- Front end wall of a fuel-cell module hung under a drone; it also holds the front ends of the payload rods. 20 a year, outdoors.
- Datum: the frame plate's underside, z = 0; y left of the centreline; x forward from the wall's outer face.
- Hung by two M4 screws from below at x = 11, y = -78 and 52, with 18 mm square washers.
- Stack behind the wall: M4 at y = -75 and -15, z = -91 and -191. Gas port with a 16 mm seal at y = -45, z = -87.
- Housing panels, M3: (-76, -62), (45, -62), (-78, -220), (10, -220), (33, -93), (33, -189).
- Lead grommet, 16 mm hole: (-38, -24).
- Payload rods, 12 mm: y = ±30, z = -237.
- Touchdown puts 650 N on this wall, downward.

The wall must lie flat against the stack and still offer a ledge for screws driven from below. It is therefore one sheet of 1.5 mm 5052-H32, laser-cut, with its flanges folded forward, away from the stack. The alloy takes a fold with a 1.5 mm inner radius.

The top flange is 22 mm deep and carries the two hanging screws, 325 N each at touchdown. The screws sit 11 mm out from the wall, so the load tries to open the bend. The square washers reach to within 2 mm of the wall and back the flange up to that bend. Side flanges 16 mm deep stiffen the edges.

At the bottom a tab runs down to z = -252, which leaves metal under the payload rods. Their holes are 12.3 mm. The gas port gets an 18 mm hole, so the seal bears on the stack and not on the sheet. Larger windows take out weight between the screws.

The model, in FreeCAD:

```python
"""Front frame."""

import math
import FreeCAD as App
import Part
from FreeCAD import Vector

M3_CLEAR = 3.4
M4_CLEAR = 4.5
ARM_Z = 530
GAP = 44  # between each pair of plates
PLATE_T = 2
FRAME_Z = ARM_Z - GAP / 2 - PLATE_T
HANGER_SCREWS = [(x, y) for x in (161, -161) for y in (-78, 52)]  # driven from below
END_X, END_T, END_FLANGE, END_SIDE = 150, 1.5, 22, 16
MODULE_Y, MODULE_Z = (-98, 66), 278
PANEL_SCREW = 10
FAN_WALL_Y = 23
FLOOR_Z = 296
LID_Z = 434
AIR_Z = (FLOOR_Z + LID_Z) / 2
LID_SCREW_Y, FLOOR_SCREW_Y, FAN_WALL_SCREW = (-76, 45), (-78, 10), 48
STACK_Y = -45
STACK_SCREWS = [(STACK_Y + y, AIR_Z + z) for y in (-30, 30) for z in (-50, 50)]
PORT_Z = 54
SEAL_SHOULDER = 16
GROMMET_Y, GROMMET_Z, GROMMET_HOLE = -38, 482, 16
RAIL_D = 12
RAIL_Y = 30
RAIL_Z = 269


def polar(radius, angle):
    return radius * math.cos(math.radians(angle)), radius * math.sin(math.radians(angle))


def edges_along_x(shape):
    return [e for e in shape.Edges if e.BoundBox.XLength > END_T / 2]


def round_cutter(y, z, radius):
    return Part.makeCylinder(radius, 3 * END_T, Vector(-2 * END_T, y, z - FRAME_Z), Vector(1, 0, 0))


def window_cutter(y, z, width, height, corner):
    box = Part.makeBox(3 * END_T, width, height,
                       Vector(-2 * END_T, y - width / 2, z - height / 2 - FRAME_Z))
    return box.makeFillet(corner, edges_along_x(box))


def bend_section(thickness, height, corner, outward, rising):
    """A flange and its bend, inner radius one thickness. The outer corner is at corner; the sheet lies against outward, the flange rises along rising."""
    outer = 2 * thickness

    def point(u, v):
        return corner + outward * u + rising * v

    def middle(radius):
        u, v = polar(radius, -45)
        return point(u - outer, v + outer)

    return Part.Face(Part.Wire([
        Part.Arc(point(-outer, 0), middle(outer), point(0, outer)).toShape(),
        Part.makeLine(point(0, outer), point(0, height)),
        Part.makeLine(point(0, height), point(-thickness, height)),
        Part.makeLine(point(-thickness, height), point(-thickness, outer)),
        Part.Arc(point(-thickness, outer), middle(thickness), point(-outer, thickness)).toShape(),
        Part.makeLine(point(-outer, thickness), point(-outer, 0)),
    ]))


PANEL_SCREWS = ([(y, LID_Z + PANEL_SCREW) for y in LID_SCREW_Y] + [(y, FLOOR_Z - PANEL_SCREW) for y in FLOOR_SCREW_Y]
                + [(FAN_WALL_Y + PANEL_SCREW, AIR_Z + side * FAN_WALL_SCREW) for side in (-1, 1)])

bend, relief = 2 * END_T, 2
right, left, low, top = MODULE_Y[0] + bend, MODULE_Y[1] - bend, MODULE_Z, FRAME_Z - bend
tab = [(-RAIL_Y - 16, low), (-RAIL_Y - 10, RAIL_Z - 15), (RAIL_Y + 10, RAIL_Z - 15), (RAIL_Y + 16, low)]

outline = [(right, low), *tab, (left, low), (left, top), (right, top), (right, low)]
profile = Part.makePolygon([Vector(0, y, z - FRAME_Z) for y, z in outline])
web = Part.Face(profile).extrude(Vector(-END_T, 0, 0))
web = web.makeFillet(4, [e for e in edges_along_x(web) if right + 1 < e.CenterOfMass.y < left - 1])

cutters = [window_cutter(STACK_Y, AIR_Z, 64, 72, 8)]
for y, z, width, height in ((-71, 476, 32, 36), (16, 476, 76, 36), (49, AIR_Z, 14, 120)):
    cutters.append(window_cutter(y, z, width, height, 6))
cutters.append(round_cutter(GROMMET_Y, GROMMET_Z, GROMMET_HOLE / 2))
cutters.append(round_cutter(STACK_Y, AIR_Z + PORT_Z, SEAL_SHOULDER / 2 + 1))
cutters += [round_cutter(y, RAIL_Z, RAIL_D / 2 + 0.15) for y in (-RAIL_Y, RAIL_Y)]
cutters += [round_cutter(y, z, M4_CLEAR / 2) for y, z in STACK_SCREWS]
cutters += [round_cutter(y, z, M3_CLEAR / 2) for y, z in PANEL_SCREWS]
web = web.cut(cutters)

rising = Vector(1, 0, 0)
section = bend_section(END_T, END_FLANGE, Vector(-END_T, right + relief, 0), Vector(0, 0, 1), rising)
flanges = [section.extrude(Vector(0, left - right - 2 * relief, 0))]
for y, way in zip(MODULE_Y, (-1, 1)):
    section = bend_section(END_T, END_SIDE, Vector(-END_T, y, low - FRAME_Z), Vector(0, way, 0), rising)
    flanges.append(section.extrude(Vector(0, 0, top - relief - low)))
part = web.multiFuse(flanges).removeSplitter()

part = part.cut([Part.makeCylinder(M4_CLEAR / 2, 3 * END_T, Vector(x - END_X, y, -2 * END_T))
                 for x, y in HANGER_SCREWS if x > 0])

result = part
Part.show(result)
```
